- Turned by finger and thumb to draw a cabinet's latch bolt, then pulled to open the door.
- Datum: the door's face, z = 0, on the knob's axis.
- It turns in a housing with a 5.5 mm bore from z = 3.2 to z = 10, the housing's outer face.
- Inside, it must drive a steel cam 1.5 mm thick, from z = 1.5 to 3.0, with a 3.7 mm square hole whose corners point along and across the bolt's travel. The cam must never come off.
- A plate lies below, up to z = 1.0, with a 7 mm hole on the axis.
- The cabinet's top overhangs the door's face by 23 mm; the knob should stay behind that edge.
- Turning takes about 0.05 N·m, 45 degrees either way. Misuse: 0.5 N·m against the stop, and a 100 N pull.
- Wet, soapy or weak hands; 20,000 a year.

Weak hands set the head: 15 mm across, so 0.05 N·m needs about 7 N at one side of the rim, or half that at each of two fingers. Its domed front ends at z = 20, 3 mm behind the cabinet's top edge. Behind the rim, 4 mm or more is left for fingertips, and the neck narrows to 6 mm.

Knob and spindle are one zinc die casting, polished and chromed. The neck makes the die part along the axis. The square end stands on its corner, so it releases from that die too.

The 5.3 mm spindle has 0.2 mm of play in the bore, and a 9 mm collar stops it moving in. The 3.6 mm square carries the misuse torque at about 52 MPa in shear (T/0.208a³).

A screw could work loose, so the square is cast long and peened over the cam into a head 5.2 mm across and 0.7 mm thick. Under 100 N that head shears at about 11 MPa. It dips into the plate's hole without touching.

The part in FreeCAD (millimetres):

```python
"""Knob. The door's face is z = 0, on the knob's axis. Its square end is cast long and peened over the cam."""

from math import atan2, cos, pi, sin
import FreeCAD as App
import Part
from FreeCAD import Vector

HOOD_H = 10
KNOB_D, KNOB_T, KNOB_Z, NECK_D, COLLAR_D = 15, 6, 17, 6, 9
PLAY = 0.2
SPINDLE_D = 5.3
SQUARE = 3.6
SQUARE_R = 0.5
PEEN_D = 5.2
PEEN_H = 0.7
BOLT_Z = 3.4
WING_T = 1.5
BOSS_Z = BOLT_Z - PLAY
WING_Z = BOSS_Z - PLAY - WING_T
peened = True

collar, shoulder, spindle = HOOD_H + PLAY, WING_Z + WING_T, SPINDLE_D / 2
neck = [Vector(NECK_D / 2, 0, collar + 1), Vector(NECK_D / 2, 0, KNOB_Z - KNOB_T / 2)]
rim = [Vector(KNOB_D / 2, 0, KNOB_Z - KNOB_T / 3), Vector(KNOB_D / 2, 0, KNOB_Z + KNOB_T / 12)]
top = Vector(0, 0, KNOB_Z + KNOB_T / 2)

# The dome is level at the top
dome_h = top.z - rim[1].z
dome_r = (rim[1].x ** 2 + dome_h**2) / (2 * dome_h)
dome_a = atan2(dome_h, rim[1].x)
dome_mid = Vector(dome_r * sin(dome_a), 0, top.z - dome_r * (1 - cos(dome_a)))

outline = Part.makePolygon([
    top,
    Vector(0, 0, shoulder),
    Vector(spindle, 0, shoulder),
    Vector(spindle, 0, collar),
    Vector(COLLAR_D / 2, 0, collar),
    Vector(COLLAR_D / 2, 0, collar + 1),
    *neck,
    *rim,
])
dome = Part.Arc(rim[1], dome_mid, top).toShape()
profile = Part.Face(Part.Wire(outline.Edges + [dome]))
knob = profile.revolve(Vector(0, 0, 0), Vector(0, 0, 1), 360)

for diameter, r in ((NECK_D, 1.2), (KNOB_D, 1.8)):
    edges = [
        e for e in knob.Edges
        if not e.Degenerated
        and isinstance(e.Curve, Part.Circle)
        and abs(e.Curve.Radius - diameter / 2) < 1e-4
    ]
    knob = knob.makeFillet(r, edges)

square_area = SQUARE**2 - (4 - pi) * SQUARE_R**2
square_h = WING_T + (0 if peened else pi * PEEN_D**2 / 4 * PEEN_H / square_area)
square = Part.makeBox(
    SQUARE, SQUARE, square_h, Vector(-SQUARE / 2, -SQUARE / 2, shoulder - square_h)
)
uprights = [e for e in square.Edges if abs(e.Vertexes[0].Z - e.Vertexes[1].Z) > 1e-4]
square = square.makeFillet(SQUARE_R, uprights)
square = square.rotated(Vector(0, 0, 0), Vector(0, 0, 1), 45)
knob = knob.fuse(square)
if peened:
    knob = knob.fuse(Part.makeCylinder(PEEN_D / 2, PEEN_H, Vector(0, 0, WING_Z - PEEN_H)))

result = knob
Part.show(result)
```
